Behind an instrument's upright plate sits a wiring panel for 48 V and 24 V, open at its rear and both ends; this piece closes those three sides. From the plate's rear face, the panel's edges reach 51 mm back; it is 216 mm wide and 70 mm high, and its rear corners are rounded to 2 mm. The plate offers M4 threads 119 mm either side of the panel's centre, 12 and 58 mm above its lower edge. Moving leads come down the outside, and their pull must end here, not at the plugs: two bundles 60 mm either side of centre, whose ties have M4 eyes 11 mm further out, and one lead 30 mm left of centre, seen from behind, with its clip's eye at 22 mm, all eyes 45 mm above the lower edge. Two a year are wanted.

One folded strip does it. At two a year, laser cutting and a brake need no tooling of their own. 5052-H32 sheet, 1.52 mm thick, folds over an inside radius of 2 mm.

- **Shape:** a wide U with outward flanges, four bends in all, 70 mm high like the panel. Inside it is 216.4 mm wide, so it slips over the panel with 0.2 mm at each end, and its back meets the panel's rear edges.
- **Flanges:** they reach 126 mm from centre, which leaves 7 mm beyond the screws' centres. Four 4.5 mm holes meet the plate's threads.
- **Leads:** three more 4.5 mm holes take the eyes of the ties and the clip. The sheet is too thin for a useful M4 thread, so these screws get nuts inside, fitted before the cover goes on.

The part in OpenSCAD (millimetres):

```openscad
/*
Box cover. It closes the box's rear and ends, and carries the ties that take the leads' pull.

The panel's centre is x = 0, its lower edge z = 170 and the plate's rear face y = 15; seen from behind, +x is to the left.
*/

$fn = 96;
eps = 0.01;

PLATE_T = 15;
BOX_T = 1.52;
BOX_R = 2;
BOX_HALF = 108;
BOX_Z = [170, 240];
BOX_REAR = 66;
BOX_PLAY = 0.2;
BOX_FLANGE = 126;
BOX_SCREW_X = 119;
BOX_SCREW_Z = [182, 228];
BOX_TIE_X = 60;
BOX_TIE_Z = 215;
SOCKET_X_GUARD = 30;
CLIP_TAB = 6;
LEAD_CLIP = 4;
BAND_REACH = 11;
CLEAR_M4 = 4.5;
BOTH = [-1, 1];

BOX_HOLES = [for (s = BOTH, z = BOX_SCREW_Z) [s * BOX_SCREW_X, PLATE_T, z]];
CLIP_REACH = CLIP_TAB + LEAD_CLIP / 2;
BOX_FACE = BOX_REAR + BOX_T;
BOX_TIE_HOLES = [for (s = BOTH) [s * (BOX_TIE_X + BAND_REACH), BOX_FACE, BOX_TIE_Z]];
BOX_CLIP_HOLE = [SOCKET_X_GUARD - CLIP_REACH, BOX_FACE, BOX_TIE_Z];

// centres of the bends at the rear corner and at the flange
BOX_INSIDE = BOX_HALF + BOX_PLAY;
REAR_BEND = [BOX_INSIDE - BOX_R, BOX_REAR - BOX_R];
FLANGE_BEND = [BOX_INSIDE + BOX_T + BOX_R, PLATE_T + BOX_T + BOX_R];

function arc(centre, r, from, to, steps = $fn / 4) =
    [for (i = [0:steps])
        let (a = from + (to - from) * i / steps)
        centre + r * [cos(a), sin(a)]];

function reverse(points) = [for (i = [len(points) - 1:-1:0]) points[i]];

// one face of the sheet, from the -x flange to the +x flange
function skin(rear_r, flange_r) =
    let (half = concat(
        arc(REAR_BEND, rear_r, 90, 0),
        arc(FLANGE_BEND, flange_r, 180, 270),
        [[BOX_FLANGE, FLANGE_BEND[1] - flange_r]]))
    concat([for (p = reverse(half)) [-p[0], p[1]]], half);

module cover_profile() {
    polygon(concat(
        skin(BOX_R + BOX_T, BOX_R),
        reverse(skin(BOX_R, BOX_R + BOX_T))));
}

// way: 1 drills along +y, -1 along -y
module bore(spots, way, d, depth) {
    for (spot = spots)
        translate(spot)
            rotate([-90 * way, 0, 0])
                translate([0, 0, -eps])
                    cylinder(d = d, h = depth + 2 * eps);
}

difference() {
    translate([0, 0, BOX_Z[0]])
        linear_extrude(height = BOX_Z[1] - BOX_Z[0])
            cover_profile();
    bore(BOX_HOLES, 1, CLEAR_M4, BOX_T);
    bore(concat(BOX_TIE_HOLES, [BOX_CLIP_HOLE]), -1, CLEAR_M4, BOX_T);
}
```
